- Protects the underside of a hydraulic track motor when the machine comes down on a stone.
- Datum: the motor's axis, 230 above the ground, and the inner face of the upright steel plate that carries the motor.
- The plate has three M10 threads, 55 apart, 137 below the axis. Its lower edge is 150 below the axis and 150 wide.
- The motor and its valve block have a radius of 78 and reach 77.5 inboard of the plate.
- A smaller housing goes on to 113.5 inboard, from 33 below the axis to 33 above.
- Load: 6 kN upward on the guard's inner edge, about a sixth of the loaded weight.
- It comes off for work on the hoses.
- Mud, stones. 80 a year.

The guard hangs from one side only, so it is a cantilever, and the 6 kN at its inner edge acts 82 mm from the fixed flange. Over the full 150 mm width, 8 mm S355 sees 6,000 × 82 / (150 × 8² / 6) = 308 MPa. That stays under yield by about an eighth. I accept it for a part that unbolts.

It is laser-cut and folded twice, with a generous 15 mm inside radius. The first flange lies against the plate and ends flush with its lower edge. The floor runs inboard with 27 mm of air under the motor, and its underside is 117 mm above the ground.

The inner edge turns up into a lip, which stands 4.5 mm behind the valve block and closes its lower corner. The lip stops 48 mm below the axis, so the smaller housing passes over it with 15 mm to spare.

The three 11 mm holes lie close to the first fold, and are drilled after folding so that they stay round.

The part in build123d (millimetres):

```python
"""Motor guard."""

from build123d import *

CARCASS_T = 28
LUG_H = 24
SPROCKET_R = 178
SPROCKET = (-790, SPROCKET_R + CARCASS_T + LUG_H)
BEAM_BOTTOM = 80
GUARD_T, GUARD_R, GUARD_W, GUARD_BOLTS, GUARD_BOLT_PITCH, GUARD_BOLT_Z = 8, 15, 150, 3, 55, -137
GUARD_LINE = [(-GUARD_T / 2, BEAM_BOTTOM - SPROCKET[1]), (-GUARD_T / 2, -109), (-86, -109), (-86, -48)]
CLEAR = {8: 9, 10: 11, 12: 13.5, 16: 17.5}  # clearance holes


def bent_strip(line, thickness, radius, plane):
    """The section of a bent plate, from its middle line and inside radius."""
    with BuildSketch(plane) as shape:
        with BuildLine():
            FilletPolyline(*line, radius=radius + thickness / 2)
        trace(line_width=thickness)
    return shape.sketch


with BuildPart() as guard:
    extrude(bent_strip(GUARD_LINE, GUARD_T, GUARD_R, Plane.YZ), GUARD_W / 2, both=True)
    with BuildSketch(Plane.XZ):
        with Locations((0, GUARD_BOLT_Z)), GridLocations(GUARD_BOLT_PITCH, 0, GUARD_BOLTS, 1):
            Circle(CLEAR[10] / 2)
    extrude(amount=GUARD_T, mode=Mode.SUBTRACT)

result = guard.part
```
